- Tensions a toothed belt that drives a climbing robot's hip. It presses outward on one span from inside the loop, on the toothed side.
- Belt: 8 mm pitch, 25 mm wide. The smallest pulley in the drive has 22 teeth, and the belt should bend no tighter.
- Datum: the belt's mid-plane, on the roller's axis.
- The pulleys have a 27 mm face and a flange only on the side away from the frame plate. The plate's face is 15.5 mm from the datum.
- Two 608 bearings (8 x 22 x 7) side by side, centred on the datum, on an M8 screw. A spacer with a 24 mm foot, 2 mm thick, stands on the plate. On the other side is a 13 mm lock nut.
- Load: the belt turns by about 14° over the roller. At a peak pull of 3,670 N that presses with about 900 N. Slow, in both directions.
- Four a year.

A smooth roller would run on the tips of the belt's teeth, so this one has grooves. I give it 22, the tightest bend allowed, which makes it 54.6 mm across with a 27 mm face like the pulleys.

The pulleys leave the belt's edge toward the plate free. A flange 1.5 mm thick and 59.1 mm across guides it there, and ends 0.5 mm short of the plate.

It is turned from 7075. A stub left behind the flange holds it while the grooves are milled, and the bearing seat is bored last. The seat is 21.99 mm for a light press and 14 mm long, so both bearings sit under the middle of the belt. They stop on a lip with a 19 mm bore, which also lets the lock nut in. On the plate's side a 26 mm recess clears the spacer's foot. About 11 mm of metal remains between that recess and the grooves.

CAD program (CadQuery, mm):

```python
"""Idler roller. It runs inside the belt, and its flange guides the edge that the pulleys leave free."""

from math import acos, cos, pi, sin
import cadquery as cq

BEARING_FIT = 0.01
LEAD_IN = 0.5
BELT_PITCH = 8
CORD_DEPTH = 0.69
GROOVE_W, GROOVE_DEPTH, GROOVE_TIP_R = 5.3, 3.5, 0.9  # 8M groove
DRIVE_TEETH = 22  # the idlers have as many teeth as the drive pulleys
DRIVE_PULLEY_D = round(DRIVE_TEETH * BELT_PITCH / pi - 2 * CORD_DEPTH, 2)
PULLEY_W = 27
FLANGE_T = 1.5
FLANGE_RISE = 4.5
SMALL_BEARING = (8, 22, 7)  # 608, two in each idler
IDLER_BORE = 19
IDLER_RECESS = 26


def groove_centres(d):
    """Of the round bottom of a belt groove on the x axis, and of the rounded tip beside it."""
    bottom, tip, apart = d / 2 - GROOVE_DEPTH + GROOVE_W / 2, d / 2 - GROOVE_TIP_R, GROOVE_W / 2 + GROOVE_TIP_R
    turn = acos((bottom**2 + tip**2 - apart**2) / (2 * bottom * tip))
    return cq.Vector(bottom, 0), cq.Vector(cos(turn), sin(turn)) * tip


def belt_grooves(teeth, d):
    bottom, tip = groove_centres(d)
    outward, inward = tip.normalized(), (bottom - tip).normalized()
    flank, rim, air = tip + inward * GROOVE_TIP_R, outward * (d / 2), outward * (d / 2 + 1)
    middle = tip + (outward + inward).normalized() * GROOVE_TIP_R
    groove = (
        cq.Workplane("XY", origin=(0, 0, -PULLEY_W / 2))
        .moveTo(air.x, air.y)
        .lineTo(rim.x, rim.y)
        .threePointArc((middle.x, middle.y), (flank.x, flank.y))
        .threePointArc((d / 2 - GROOVE_DEPTH, 0), (flank.x, -flank.y))
        .threePointArc((middle.x, -middle.y), (rim.x, -rim.y))
        .lineTo(air.x, -air.y)
        .close()
        .extrude(PULLEY_W)
        .val()
    )
    return cq.Workplane("XY").polarArray(0, 0, 360, teeth).eachpoint(lambda loc: groove.moved(loc))


def idler_blank():
    half, (_, d, width) = PULLEY_W / 2, SMALL_BEARING
    seat_r, flange_r = (d - BEARING_FIT) / 2, (DRIVE_PULLEY_D + FLANGE_RISE) / 2
    return (
        cq.Workplane("XZ")
        .polyline([
            (IDLER_BORE / 2, -half),
            (DRIVE_PULLEY_D / 2, -half),
            (DRIVE_PULLEY_D / 2, half),
            (flange_r, half),
            (flange_r, half + FLANGE_T),
            (IDLER_RECESS / 2, half + FLANGE_T),
            (IDLER_RECESS / 2, width),
            (seat_r + LEAD_IN, width),
            (seat_r, width - LEAD_IN),
            (seat_r, -width),
            (IDLER_BORE / 2, -width),
        ])
        .close()
        .revolve(360, (0, 0), (0, 1))
    )


roller = idler_blank().cut(belt_grooves(DRIVE_TEETH, DRIVE_PULLEY_D))

result = roller
```
